Fluff must be kept off the pleated filter in a robot vacuum's dust bin by a coarse screen, which the owner pulls out by hand to change the filter. The filter, 76 x 28 mm, lies in a box; take the box's front face as x = 0 and the filter's underside as z = 0. The filter reaches from x = 1.8 to 29.8 mm. Two grooves open to the front and run back to x = 30 mm. At the mouth they are 80 mm apart over their floors and span z = -1.85 to 0.5 mm; at the inner end, 79.4 mm and -1.5 to 0.2 mm. Each side wall has a notch from x = 3.1 to 6.3 mm that can hold the screen. Ahead of the box 7 mm is free. A pull of some 5 N should release it, many times over; 50,000 a year.

A flat grid, 1.5 mm thick, fits the narrow ends of the grooves and can be moulded in a plain two-part tool. It is 78.8 mm wide. Fifty slots of 11 x 1.5 mm let the air through and stop fluff; together they open 825 mm².

The screen holds itself. A cut along each side frees a finger 1.7 mm wide and 17 mm long, with a bump of 1.25 mm that clicks into the notch. On its way in, the bump is pressed back by about 0.7 mm, for which the 1.3 mm cut leaves room. The strain at the root is 1.5 x 1.7 x 0.7 / 13.2² = 1.0%, which ABS bears repeatedly. The bump's slope is gentler for pushing in than for pulling out. The fingers' width sets the pull. A finger's second moment is 1.5 x 1.7³ / 12 = 0.61 mm⁴, so at a modulus of 2300 MPa it presses with 3 x 2300 x 0.61 x 0.7 / 13.2³ = 1.3 N. Over the bump's 46° slope, at a friction of 0.3, the two fingers take 2 x 1.3 x (1.04 + 0.3) / (1 - 0.3 x 1.04) = 5 N to release. Fingers 2 mm wide would press with 2.1 N each and take 8 N. The 5 N is an estimate, to be tested.

A rounded tab, 16 mm wide, stands 3 mm ahead of the front edge for the fingers.

The part in build123d (millimetres):

```python
"""Screen, drawn where it stands in the robot: the box's front face is at x = 44.9, the filter's underside at z = 25."""

from build123d import *

BIN_X = 35.4
BIN_WALL = 2.5
FILTER, FILTER_Z, SCREEN_T = (28, 76, 5.5), 25, 1.5
BOX_WALL = 1.8
GROOVE = 1.5
FLAP_ROOM = 7
BOX_X = BIN_X + BIN_WALL + FLAP_ROOM
FILTER_X = BOX_X + BOX_WALL + FILTER[0] / 2
DETENT_X, DETENT_H, DETENT_ARM = BOX_X + 2.7, 1.25, (17, 1.7)  # on two sprung fingers of the screen


def both(*points):
    """The points and their mirror images on the other side of the robot."""
    return [(p[0], s * p[1], *p[2:]) for p in points for s in (-1, 1)]


def rect(x0, x1, y0, y1, radius=0, twin=False):
    with BuildSketch() as s:
        middle = ((x0 + x1) / 2, (y0 + y1) / 2)
        with Locations(*(both(middle) if twin else [middle])):
            if radius:
                RectangleRounded(abs(x1 - x0), abs(y1 - y0), radius)
            else:
                Rectangle(abs(x1 - x0), abs(y1 - y0))
    return s.sketch


def poly(*points):
    """A closed outline; a third number rounds that corner."""
    if sum(a[0] * b[1] - b[0] * a[1] for a, b in zip(points, points[1:] + points[:1])) < 0:
        points = points[::-1]
    with BuildSketch() as s:
        Polygon(*[p[:2] for p in points], align=None)
        for x, y, radius in (p for p in points if len(p) == 3):
            fillet(s.vertices().sort_by_distance((x, y, 0))[0], radius)
    return s.sketch


# The coarse screen under the filter; two sprung fingers keep it in its grooves
end, front, (length, width) = FILTER[1] / 2 + GROOVE - 0.1, BOX_X + 0.3, DETENT_ARM
with BuildPart() as screen:
    with BuildSketch(Plane.XY.offset(FILTER_Z)):
        add(rect(front, FILTER_X + FILTER[0] / 2, -end, end))
        add(rect(front - 3, front + 3, -8, 8, 2))  # pull tab
        for side in (-1, 1):
            add(poly(*[(DETENT_X + x, side * (end + y)) for x, y in ((0, 0), (1.2, DETENT_H), (1.6, DETENT_H), (3.4, 0))]))
        add(rect(front - 1, front + length, end - width - 1.3, end - width, twin=True), mode=Mode.SUBTRACT)
        with Locations((FILTER_X, 0)), GridLocations(12.5, 2.8, 2, 25):
            Rectangle(11, 1.5, mode=Mode.SUBTRACT)
    extrude(amount=-SCREEN_T)

result = screen.part
```
